This is the outward-facing half of a 65 mm mecanum wheel, right-hand version. Datum: wheel centre, z outwards.

Nine rollers stand at 40° steps. The first has its middle at x 26.5 and its pin along (0, 1, 1). This half holds each pin's outer end: 2 mm across, reaching 4.2 mm past a seat that lies 13.55 mm along the pin from the roller's middle. Pins arrive from the other side and must never come out through the face. Each roller turns, and is 12 mm thick in the middle and 9.2 at its ends.

The other half meets this one at z 0. Its hub, 28.5 mm across there and 28 at z 12.5, centres this half. Three 2.2 mm tapping screws come from it at radius 17.3, angles 20°, 140° and 260°, and reach z 7.5.

Stay within radius 32 and z 15.5. A roller can put 20 N on one pin end. The face scrapes walls. 4,000 a year.

Nine curved supports on a ring suit injection moulding, and ABS stands scraping. The pin holes slant at 45° and would need nine angled cores, so they are drilled afterwards in a jig.

Each pin ends in a swept, rounded lobe 8.8 mm wide. The hole is blind, 2.05 mm across and 4 mm deep, so the closed face stops the pin. At 20 N the plastic bears 20 / (2 × 4) = 2.5 MPa. The lobes end at radius 31.6, 0.9 mm inside the tread. The room cut for each roller opens towards the wheel's middle, so the mould can leave it.

The ring stands 0.2 mm proud of the lobes and meets a flat wall first. Behind the face the lobes and ring are cored out to avoid thick plastic. Just past its chamfered mouth the bore has 0.1 mm of room all round the hub. Three bosses with 1.7 mm pilots take the screws, and their ends stand out 0.6 mm to key into the other half.

The part in CadQuery (millimetres):

```python
"""Outer half right."""

import math
import cadquery as cq

WHEEL_D = 65
WHEEL_W = 30.5
LEAD_IN = 0.3
POINT = 31  # slope of a 118 degree drill's lips
ROLLERS = 9
ROLLER_ANGLE = 45
ROLLER_D = 12
CORE_L = 26.4
ROLLER_PLAY = 0.7  # along the pin, with the core dry; it swells in room air
PIN_HOLE, PIN_HOLE_DEPTH = 2.05, 4  # blind in the outer lobes; through the inner ones, where the pins' ends lie sunk
LOBE_W, LOBE_L, LOBE_SWEEP = 8.8, 10, -14  # a rounded finger: its width, the length between its ends' centres, its lean from +x
LOBE_TIP_R, LOBE_ANGLE = 27.2, 24  # centre of its tip, from its roller
LOBE_UNDER_Z = 6.8
LOBE_FACE_ROUND, LOBE_UNDER_ROUND, LOBE_BLEND = 3.4, 2.2, 1.4
POCKET_W, POCKET_BACK = 3.4, 2.8  # cores the lobe out from behind, and its end's centre lies this far short of its tip's centre
SCOOP_R, SCOOP_FLARE, SCOOP_L = 5.1, 11, 12  # room for the roller, from its seat
RECESS_R, CROWN_R, CROWN_ROUND, RING_H = 18, 20, 2, 0.2  # the ring stands this much proud of the lobes
RIM_R, RIM_Z, RIM_ROUND = 23.5, 12.5, 2.5  # where the ring falls away between the lobes
HUB_FACE_Z = 12.5
BORE_R, BORE_MOUTH_R = 14.35, 14.65
DRUM_R = 16.8
FLANGE_UNDER_Z, RELIEF_R, RELIEF_MOUTH_R = 11.8, 21.5, 26.5
TIES, TIE_R, TIE_ANGLE = 3, 17.3, 20  # screws that join the halves
TIE_BOSS = 4.6
TIE_PILOT = 1.7
TIE_PILOT_L = 10
TIE_KEY = 0.6
DRAFT, BORE_DRAFT = 1, 0.6  # degrees
ROOT_ROUND = 1  # inside corners
ROLLER_R = (WHEEL_D - ROLLER_D) / 2
SEAT = (CORE_L + ROLLER_PLAY) / 2
LOBE_FACE_Z = WHEEL_W / 2 - RING_H


def polar(radius, degrees):
    return radius * math.cos(math.radians(degrees)), radius * math.sin(math.radians(degrees))


def lean(height, degrees=DRAFT):
    """How far a drafted wall moves over its height."""
    return height * math.tan(math.radians(degrees))


TIES_AT = [polar(TIE_R, TIE_ANGLE + k * 360 / TIES) for k in range(TIES)]

# The first roller in its wheel: z runs along the pin, towards the outer face.
ROLLER_PLACE = cq.Location((ROLLER_R, 0, 0), (1, 0, 0), -ROLLER_ANGLE)


def round_wheel(shape):
    """One copy of the shape for each roller."""
    return cq.Workplane("XY").polarArray(0, 0, 360, ROLLERS).eachpoint(lambda place: shape.moved(place))


def along_lobe(back):
    """A point on the first lobe's centre line, this far behind its tip's centre."""
    point = cq.Vector(*polar(LOBE_TIP_R, LOBE_ANGLE)) - cq.Vector(*polar(back, LOBE_SWEEP))
    return point.x, point.y


def lobe_star():
    """The ring of a right-hand wheel with its recess, and the nine swept lobes that are blended into it."""
    lobe = (
        cq.Workplane("XY", origin=(0, 0, LOBE_UNDER_Z))
        .center(*along_lobe(LOBE_L / 2))
        .slot2D(LOBE_L + LOBE_W, LOBE_W, LOBE_SWEEP)
        .extrude(LOBE_FACE_Z - LOBE_UNDER_Z)
        .faces(">Z").edges().fillet(LOBE_FACE_ROUND)
    )
    lobes = round_wheel(lobe.val())
    profile = (
        cq.Sketch()
        .polygon([(0, LOBE_UNDER_Z), (RIM_R, LOBE_UNDER_Z), (RIM_R, RIM_Z), (CROWN_R, WHEEL_W / 2), (RECESS_R, WHEEL_W / 2),
                  (BORE_MOUTH_R, HUB_FACE_Z), (0, HUB_FACE_Z), (0, LOBE_UNDER_Z)])
        .vertices(">Y").fillet(CROWN_ROUND)
        .reset()
        .vertices(cq.selectors.NearestToPointSelector((RIM_R, RIM_Z, 0))).fillet(RIM_ROUND)
        .reset()
    )
    ring = cq.Workplane("YZ").placeSketch(profile).revolve(360, (0, 0, 0), (0, 1, 0))
    bodies = [ring.val(), cq.Compound.makeCompound(lobes.vals())]

    def is_joint(edge):
        """Whether the edge lies where a lobe meets the ring, above their underside."""
        middle = edge.positionAt(0.5)
        if middle.z < LOBE_UNDER_Z + 1:
            return False
        point = cq.Vertex.makeVertex(*middle.toTuple())
        return all(body.distance(point) < 0.005 for body in bodies)

    return (
        ring.union(lobes)
        .edges().filter(is_joint).fillet(LOBE_BLEND)
        .faces("<Z").edges().fillet(LOBE_UNDER_ROUND)
    )


def roller_scoops():
    """Room round each roller's end, flat at its seat, and open on the side of the wheel's middle so that the mould can leave it."""
    mouth_r = SCOOP_R + lean(SCOOP_L, SCOOP_FLARE)
    scoop = (
        cq.Workplane("XZ")
        .polyline([(0, SEAT - SCOOP_L), (mouth_r, SEAT - SCOOP_L), (SCOOP_R, SEAT), (0, SEAT)]).close()
        .revolve(180, (0, 0, 0), (0, -1, 0))
    )
    opening = (
        cq.Workplane("XZ")
        .polyline([(-mouth_r, SEAT - SCOOP_L), (mouth_r, SEAT - SCOOP_L), (SCOOP_R, SEAT), (-SCOOP_R, SEAT)]).close()
        .extrude(-ROLLER_D)
    )
    return round_wheel(scoop.union(opening).val().moved(ROLLER_PLACE))


def wheel_flange():
    """What both halves share: lobes with their seats and pockets, the ring, its recess and half the drum."""
    pocket_mouth_w = POCKET_W + 2 * lean(FLANGE_UNDER_Z)
    pocket = (
        cq.Workplane("XY")
        .center(*along_lobe((LOBE_L + POCKET_BACK) / 2))
        .slot2D(LOBE_L - POCKET_BACK + pocket_mouth_w, pocket_mouth_w, LOBE_SWEEP)
        .extrude(FLANGE_UNDER_Z, taper=DRAFT)
    )
    relief = (  # leaves the drum, and an even wall under the face
        cq.Sketch()
        .polygon([(DRUM_R, 0), (RELIEF_MOUTH_R, 0), (RELIEF_MOUTH_R, LOBE_UNDER_Z), (RELIEF_R, FLANGE_UNDER_Z),
                  (DRUM_R + lean(FLANGE_UNDER_Z), FLANGE_UNDER_Z), (DRUM_R, 0)])
        .vertices(">Y").fillet(ROOT_ROUND)
        .reset()
    )
    return (
        lobe_star()
        .cut(roller_scoops())
        .cut(round_wheel(pocket.val()))
        .union(cq.Workplane("XY").circle(CROWN_R).extrude(FLANGE_UNDER_Z))
        .cut(cq.Workplane("XZ").placeSketch(relief).revolve(360, (0, 0, 0), (0, 1, 0)))
    )


def wheel_bore():
    """The bore of a half, up to its recess."""
    return cq.Workplane(obj=cq.Solid.makeCone(BORE_R, BORE_MOUTH_R, HUB_FACE_Z))


def outer_moulding():
    boss = cq.Solid.makeCone(TIE_BOSS / 2, TIE_BOSS / 2 + lean(FLANGE_UNDER_Z, BORE_DRAFT), FLANGE_UNDER_Z + TIE_KEY)
    pilot = cq.Solid.makeCone(TIE_PILOT / 2 + lean(TIE_PILOT_L / 2, BORE_DRAFT), TIE_PILOT / 2 - lean(TIE_PILOT_L / 2, BORE_DRAFT), TIE_PILOT_L)
    ties = cq.Workplane("XY").pushPoints([(x, y, -TIE_KEY) for x, y in TIES_AT])
    return (
        wheel_flange()
        .union(ties.eachpoint(lambda place: boss.moved(place)))  # screw bosses; their ends key into the inner half
        .cut(ties.eachpoint(lambda place: pilot.moved(place)))
        .cut(wheel_bore())
        .cut(cq.Workplane(obj=cq.Solid.makeCone(BORE_R + LEAD_IN, BORE_R - LEAD_IN, 2 * LEAD_IN)))
    )


def make_outer_half_right():
    pin_hole = (  # blind holes for the pins, with their lead-ins
        cq.Workplane("XZ", origin=(0, 0, SEAT))
        .polyline([(0, 0), (PIN_HOLE / 2 + LEAD_IN, 0), (PIN_HOLE / 2, LEAD_IN), (PIN_HOLE / 2, PIN_HOLE_DEPTH),
                   (0, PIN_HOLE_DEPTH + lean(PIN_HOLE / 2, POINT))]).close()
        .revolve(360, (0, 0, 0), (0, 1, 0))
    )
    return outer_moulding().cut(round_wheel(pin_hole.val().moved(ROLLER_PLACE)))


result = make_outer_half_right()
```
